A waitress-shaped robot seems to hold its tray rack in its hands, but a steel plate inside each hand carries the load, and this part is the left hand's visible body round that plate. Measured forward from the wrist and down from the plate's top, the plate is 26 mm wide and 6 mm thick and runs from 4 to 126 mm; a 22 mm steel tube rises to it from the wrist at 36 degrees, and a 3 mm lead comes with the tube and leaves on the outer side, 52 mm forward and 11 mm down. The rack's bearer is screwed down on the plate's top, the white arm shell ends at the wrist in an oval about 50 x 54 mm, guests may knock or grasp the hand, and 200 are needed a year.

The hand carries no dishes, so looks and fit decide. It is a free shape with a thumb and deep pockets, and 200 a year don't pay for a mould. I print it in ABS, then fill and paint it to match the arm.

The palm is 155 mm long and up to about 69 mm wide, and thins from 54 mm at the wrist to the fingertips. A thumb 60 mm long and 16 mm thick spreads by 24 degrees.

A channel 26.6 mm wide takes the steel plate from above. It is 5.9 mm deep, so on 0.1 mm of glue the steel stands 0.2 mm proud, and the bearer is meant to clamp on metal and not on plastic. A print's scatter, filler and paint can use up that gap, so before the bearer goes on I sand the rim until a straightedge laid across the steel clears it. Over the first 57 mm a tapering pocket 30 mm wide gives the tube and the lead room; it is open at the top too, so that the hand goes on from below. It leaves about 4 mm of wall underneath at the wrist, where the hand is bonded to the arm shell. A 7 mm slot lets the lead out.

It is printed standing on its wrist, the largest flat end.

The model, in CadQuery:

```python
"""Left hand, in its arm's own frame: the wrist is at y = -272 and forward is -y, the steel plate's top is at z = 1081, and the outer side is +x."""

import math
import cadquery as cq

SEAM = 0.2
BOND = 0.16
WRIST_Y = -272
HAND_TOP = 1081
HAND = [  # from the wrist, inner edge, outer edge, depth under the palm
    (-BOND / 2, -25, 25, 54), (-20, -28, 28, 42), (-45, -33, 32, 33), (-80, -35, 34, 25), (-115, -32, 31, 16), (-140, -26, 25, 11), (-151, -17, 16, 8), (-155, -8, 7, 5)]
THUMB_R, THUMB_ROOT, THUMB_L, THUMB_SPREAD = 8, (-18, -30), 60, 24
FAR = 2000


def between(x0, x1, y0, y1, z0, z1):
    """A block between two x, two y and two z."""
    return cq.Workplane("XY", origin=(min(x0, x1), min(y0, y1), min(z0, z1))).box(abs(x1 - x0), abs(y1 - y0), abs(z1 - z0), centered=False)


FLANGE_T = 6
HAND_PLATE_W = 26
HAND_PLATE = (-276, -398)
HAND_LEAD_Y = -324


def even(rows, count):
    """Rows at even steps, on curves that pass through the given ones and never overshoot them."""
    steps = [max(math.dist(a[:2], b[:2]), math.dist(a[2:4], b[2:4]), math.dist((a[1], a[4]), (b[1], b[4])), math.dist((a[1], a[5]), (b[1], b[5]))) for a, b in zip(rows, rows[1:])]
    rates = [[(v - u) / h for u, v in zip(a, b)] for a, b, h in zip(rows, rows[1:], steps)]
    slopes = [rates[0], *([2 * p * q / (p + q) if p * q > 0 else 0 for p, q in zip(a, b)] for a, b in zip(rates, rates[1:])), rates[-1]]
    out = []
    for i in range(count):
        s, k = i * sum(steps) / (count - 1), 0
        while k < len(steps) - 1 and s > steps[k]:
            s, k = s - steps[k], k + 1
        t, h = s / steps[k], steps[k]
        out.append([(1 + 2 * t) * (1 - t) ** 2 * a + t * (1 - t) ** 2 * h * p + t * t * (3 - 2 * t) * b + t * t * (t - 1) * h * q for a, b, p, q in zip(rows[k], rows[k + 1], slopes[k], slopes[k + 1])])
    return out


def ring(row, count=28):
    """Points round one section. It spans (u0, v0) to (u1, v1), and is so deep and so full (2 an ellipse) below and above that line."""
    u0, v0, u1, v1, below, above, full_below, full_above = row
    middle, half, points = cq.Vector(u0 + u1, v0 + v1, 0) * 0.5, cq.Vector(u1 - u0, v1 - v0, 0) * 0.5, []
    for k in range(count):
        c, s = math.sin(2 * math.pi * k / count), -math.cos(2 * math.pi * k / count)
        depth, n = (above, full_above) if s > 0 else (below, full_below)
        points.append(middle + (half * c + cq.Vector(0, 0, depth * s)) * (1 / (abs(c) ** n + abs(s) ** n) ** (1 / n)))
    return points


def body(rows, top, count=26):
    """A smooth solid through the rows; the tops of its sections lie in one line, at z = top."""
    wires = []
    for row in even(rows, count):
        points = [p + cq.Vector(0, 0, top - row[5]) for p in ring(row)]
        wires.append(cq.Wire.assembleEdges([cq.Edge.makeSpline(points, periodic=True, parameters=list(range(len(points) + 1)))]))
    return cq.Workplane(obj=cq.Solid.makeLoft(wires))


def make_left_hand():
    plate = HAND_TOP - FLANGE_T - 0.1
    rows = []
    for y, x0, x1, deep in HAND:
        top = max(0.5 + y / 200, 0.3)
        rows.append((x0, WRIST_Y + y, x1, WRIST_Y + y, deep * (1 - top), deep * top, 2.2, 2.2 + min(-y / 20, 2)))
    thumb = (
        digit(THUMB_R, THUMB_L)
        .rotate((0, 0, 0), (0, 0, 1), -THUMB_SPREAD)
        .translate((THUMB_ROOT[0], WRIST_Y + THUMB_ROOT[1], HAND_TOP - THUMB_R - 4))
    )
    hand = body(rows, HAND_TOP - SEAM, count=16).union(thumb)

    # a channel for the steel plate, room for the tube and a way out for the lead
    channel = between(-HAND_PLATE_W / 2 - 0.3, HAND_PLATE_W / 2 + 0.3, WRIST_Y + 5, HAND_PLATE[1] - 1, plate, FAR)
    section = cq.Sketch().rect(HAND_PLATE_W + 4, 80).vertices().fillet(13).reset()
    room = (
        cq.Workplane("XZ")
        .placeSketch(*[
            section.moved(cq.Location(cq.Vector(0, floor + 40, -y)))
            for y, floor in ((WRIST_Y + 1, HAND_TOP - 50), (HAND_LEAD_Y - 5, plate - 13))
        ])
        .loft()
    )
    lead = between(0, FAR, HAND_LEAD_Y - 3.5, HAND_LEAD_Y + 3.5, plate - 8, FAR)
    return hand.cut(channel).cut(room).cut(lead)


def digit(radius, length):
    """A thumb along -y with a round tip."""
    return (
        cq.Workplane("XY")
        .moveTo(0, -length)
        .lineTo(0, 0)
        .lineTo(radius, 0)
        .lineTo(radius, radius - length)
        .threePointArc((radius * math.sqrt(0.5), radius - length - radius * math.sqrt(0.5)), (0, -length))
        .close()
        .revolve(360, (0, 0, 0), (0, 1, 0))
    )


result = make_left_hand()
```
